On a heavy rail cart, the outer bearing of each wheel pushes lengthwise on an upright seat welded to the end of a beam web. The seat is wider than the web and needs backing on its outboard side.

Requirements:
- Carry the push from the seat's back to a 15 mm cross plate behind it; the two faces are 169 mm apart.
- The web's outer face is the datum. The seat stands out 37.5 mm from it, and the cross plate much farther.
- The wheel's axle lies level with the middle of the push.
- Push: up to 5.9 kN, in either direction, when one wheel takes all the starting pull.
- Joined to painted structural steel, indoors.
- 240 a year.

A short strut between two faces needs no more than a piece of bar. I saw it from 40 × 12 mm S235 flat to 169 mm, with square ends and no holes, and weld it along the web and, at its ends, to the two faces. The push reverses, and an end that only touched its face could not pull.

The 40 mm width covers the whole 37.5 mm by which the seat overhangs the web, so the seat is backed out to its edge. The bar lies flat, close to axle height, and so meets the push nearly in line.

The stress is small: 5,900/(40 × 12) = 12 MPa if the rib took all of it and the web none. At 169 mm long and 12 mm thick, with one edge welded to the web, it will not buckle.

The model, in OpenSCAD:

```openscad
// Web rib. z runs from the seat's back (z = 0) to the cross plate; the web's outer face lies at x = -20.

$fn = 96;

AXLE_X = 1200;
HOUSING_FACE = 114;
SHIM_T = 2;
SEAT_T = 25;
GROOVE_H = 8;
SEAT_LIP = HOUSING_FACE + SHIM_T - GROOVE_H;
SEAT_BACK = SEAT_LIP + SEAT_T;
LIFT_X = 883;
LIFT_T = 15;
RIB_W = 40;
RIB_T = 12;
WEB_RIB_L = AXLE_X - SEAT_BACK - LIFT_X - LIFT_T;

translate([-RIB_W / 2, -RIB_T / 2, 0])
    cube([RIB_W, RIB_T, WEB_RIB_L]);
```
